Design the sheet for the core of a single-phase, four-pole fan motor whose magnet turns round the outside. The core is a stack of these sheets, 8.4 mm high. We build a million motors a year, each with one core.

All sizes are from the motor's axis. The core is bonded onto a tube of 8.6 mm diameter. The magnet ring has a bore of 19.6 mm and gives about 35 µWb a pole; keep at least 0.25 mm of air to it. Four coils of 22 turns, in 0.315 mm wire, are wound in place by a flyer that lays the wire through the gaps between the poles. The slots also need 0.6 mm of insulation on every wall.

The motor runs at 22,000 rpm, counter-clockwise seen from the rotor's closed end. It has no second phase to start it, so the rotor must never come to rest at a point without torque. The sheets must reach the winder as one solid pack.

At 22,000 rpm the field in a four-pole core changes at 733 Hz, so thin, low-loss sheet pays: M270-35A, 0.35 mm thick, stamped in a progressive die. A core takes 24 sheets.

The outline does the starting. Each pole shoe grows in radius from 9.0 to 9.5 mm along its arc, which tapers the air gap from 0.8 to 0.3 mm. The magnet settles toward the narrow end, past its dead point.

The ring between bore and slots is 1.27 mm wide. It carries half a pole's flux: 17.5 µWb / (1.27 × 8.4 mm²) = 1.6 T, about as much as this steel should take. The teeth are 3 mm wide. The slot mouths are 1.6 mm, five wires wide, so the flyer can pass and the gap in the shoes stays small.

Four half-sheared pegs, 1.02 mm across and 0.15 mm high, press into 1.00 mm pits in the next sheet and lock the pack in the die. With pegs on every sheet, each pack would lock to the next one too. So the die has punches that cut in for one sheet in 24, the one at the pegs' end of the pack, and pierce 1.00 mm holes right through it in place of its pegs. Its neighbour's pegs press into these holes as they would into pits. The model draws both: `sheet`, 23 to a core, which is its result, and `end_sheet`, one to a core. The 8.66 mm bore leaves room for glue on the tube.

The model, in FreeCAD:

```python
"""Lamination. The pegs point to +z, toward the rotor's closed end."""

from math import cos, radians, sin

import FreeCAD as App
import Part
from FreeCAD import Vector

POLES = 4
SHEET_T = 0.35
CORE_BORE, CORE_R, SHOE_R, POLE_W, SLOT_MOUTH = 8.66, 5.6, 8.4, 3, 1.6
STATOR_R, GAP_TAPER = 9.5, 0.5  # the air gap narrows along each shoe, so that the rotor parks past its dead point and starts one way
PEG_R, PEG_D, PIT_D, PEG_H = 5.55, 1.02, 1, 0.15  # half-sheared pegs lock each sheet into the next

Z = Vector(0, 0, 1)
ANGLES = range(0, 360, 360 // POLES)


def polar(r, angle):
    return Vector(r * cos(radians(angle)), r * sin(radians(angle)), 0)


def slots(inset):
    """The four winding slots and their mouths, less a liner of thickness `inset`."""
    width = POLE_W + 2 * inset
    pole = Part.makeBox(2 * STATOR_R, width, SHEET_T, Vector(-STATOR_R, -width / 2, 0))
    mouth = Part.makeBox(2.4, SLOT_MOUTH, SHEET_T, Vector(SHOE_R + 0.2 - 2.4 / 2, -SLOT_MOUTH / 2, 0))
    mouths = [mouth.rotated(Vector(), Z, a + 45) for a in ANGLES]
    ring = Part.makeCylinder(SHOE_R - inset, SHEET_T).cut(Part.makeCylinder(CORE_R + inset, SHEET_T))
    return ring.cut(pole).cut(pole.rotated(Vector(), Z, 90)).multiFuse(mouths)


def stator_outline():
    edges = []
    start = polar(STATOR_R - GAP_TAPER, -42)
    for a in ANGLES:
        tip = polar(STATOR_R, a + 42)
        end = polar(STATOR_R - GAP_TAPER, a + 48)
        edges.append(Part.Arc(start, polar(STATOR_R - GAP_TAPER / 2, a), tip).toShape())
        edges.append(Part.LineSegment(tip, end).toShape())
        start = end
    return Part.Wire(edges)


pegs = [Part.makeCylinder(PEG_D / 2, SHEET_T + PEG_H, polar(PEG_R, a)) for a in ANGLES]
pits = [Part.makeCylinder(PIT_D / 2, PEG_H, polar(PEG_R, a)) for a in ANGLES]

blank = (
    Part.Face(stator_outline())
    .extrude(Vector(0, 0, SHEET_T))
    .cut(Part.makeCylinder(CORE_BORE / 2, SHEET_T))
    .cut(slots(0))
)

sheet = blank.multiFuse(pegs).cut(pits).removeSplitter()  # 23 to a core

result = sheet
Part.show(result)
```
